Air from one hose has to reach five digits of a therapy glove, and this part shares it out inside a flat housing on the wrist. From the housing's centre, in the plane of the tubes, four tubes leave toward the fingers (+y) at x = ±7.5 and ±22.5 mm. The hose and the thumb's tube leave the other way at x = ±4.5 mm. All are polyurethane, 4 mm bore and 6 mm outside. The housing's floor lies 6.7 mm below that plane and its ceiling 6.7 mm above; near y = 0 there are 60 mm across. Two screw posts of 7.2 mm stand at (±20, −10). The part sees +115 and −60 kPa in use and 135 kPa in proof, and a separate flat lid closes it. Yearly need: 40,000.

A row of tees would mean many more joints to leak, so I make one open box with six barbs, injection moulded in ABS, which takes solvent cement for the lid. The mould parts along the barbs' axes, and a slide on each side carries the pins for their air ways.

The box is 54 × 11 mm, which leaves about 1 mm to the screw posts. It stands on the housing's floor and ends 3.6 mm above the tubes' plane, with room for the lid. Walls are 1.5 mm. At 135 kPa the tallest wall, 8.8 mm, bends to about 0.135 × 8.8² / (2 × 1.5²) = 2.3 MPa, which ABS bears easily.

The lid is pushed off with 51 × 8 × 0.135 = 55 N, or 0.3 MPa on the cemented rim.

Each barb is 5 mm over a sharp shoulder, so the 4 mm tube stretches by a quarter and seals without a clip.

The part in build123d (millimetres):

```python
"""Distributor."""

import math
from build123d import *

DRAFT = 1


def sin(angle):
    return math.sin(math.radians(angle))


def tan(angle):
    return math.tan(math.radians(angle))


def pattern(corners):
    """A flat face from its corners (u, v) or (u, v, radius)."""
    if sum(a[0] * b[1] - a[1] * b[0] for a, b in zip(corners, [*corners[1:], corners[0]])) < 0:
        corners = corners[::-1]
    spots, rounds = [Vector(*c[:2]) for c in corners], []
    for k, spot in enumerate(spots):
        a, b = (spots[k - 1] - spot).normalized(), (spots[(k + 1) % len(spots)] - spot).normalized()
        radius, half = (*corners[k], 0)[2], a.get_angle(b) / 2
        rounds.append((spot + a * radius / tan(half), spot + (a + b).normalized() * radius * (1 / sin(half) - 1), spot + b * radius / tan(half)) if radius else (spot,))
    edges = []
    for before, corner in zip([rounds[-1], *rounds], rounds):
        edges += [Edge.make_line(before[-1], corner[0])] + ([Edge.make_three_point_arc(*corner)] if len(corner) > 1 else [])
    return Face(Wire(edges))


def turned(profile):
    """A solid of revolution about Y from its half section (radius, y)."""
    with BuildPart() as part:
        revolve(pattern(profile), Axis.Y)
    return part.part


TUBE_BORE = 4
BARB_D, BARB_NECK, BARB_L, BARB_CONE, AIR_BORE = 5, 4.3, 6.5, 3.2, 2.2  # behind its sharp shoulder a tube holds some 30 N


def barb(y, length=BARB_L):
    """Half section (radius, y) of a barb for 4 mm bore, from its root at y to its tip."""
    shoulder = y + length - math.copysign(BARB_CONE, length)
    return [(BARB_NECK / 2, y), (BARB_NECK / 2, shoulder), (BARB_D / 2, shoulder), (TUBE_BORE / 2 - 0.1, y + length)]


MANIFOLD_WALL = 1.8
BASE_H = 8.5
OUTLET_PITCH, REAR_PITCH = 15, 9
OUTLETS = [OUTLET_PITCH * k for k in (1.5, 0.5, -0.5, -1.5)]  # index to little on a left glove, little to index on a right one
PORT_REACH = 22.5
CHAMBER = (54, 11)
CHAMBER_WALL = 1.5
CHAMBER_TOP = 3.6


def ports():
    """x and reach of each tube's mouth in the manifold's wall."""
    return [(x, PORT_REACH - 2 * (abs(x) > OUTLET_PITCH)) for x in OUTLETS] + [(s * REAR_PITCH / 2, -PORT_REACH) for s in (1, -1)]


CHAMBER_FLOOR = MANIFOLD_WALL - BASE_H
CHAMBER_SEAT = CHAMBER[1] / 2 + 0.5


def chamber(inset=0.0):
    with BuildPart() as tub:
        with BuildSketch(Plane.XY.offset(CHAMBER_TOP if inset else 0)):
            RectangleRounded(CHAMBER[0] - 2 * inset, CHAMBER[1] - 2 * inset, 3 - inset)
        extrude(amount=CHAMBER_FLOOR + inset - (CHAMBER_TOP if inset else 0), taper=DRAFT)
        if not inset:
            extrude(tub.faces().sort_by(Axis.Z)[-1], CHAMBER_TOP, taper=DRAFT)
    return tub.part


tub, room = chamber(), chamber(CHAMBER_WALL)
spots = [Pos(x, 0, 0) * Rot(0, 0, 0 if reach > 0 else 180) for x, reach in ports()]
nipple = turned([(0, 4.5), (BARB_NECK / 2, 4.5), *barb(CHAMBER_SEAT), (0, CHAMBER_SEAT + BARB_L)])
bore = turned([(0, 2), (AIR_BORE / 2 - 0.1, 2), (AIR_BORE / 2, CHAMBER_SEAT + BARB_L), (0, CHAMBER_SEAT + BARB_L)])
with BuildPart() as distributor:
    add([tub, *[spot * nipple for spot in spots]])
    add([room, *[spot * bore for spot in spots]], mode=Mode.SUBTRACT)

result = distributor.part
```
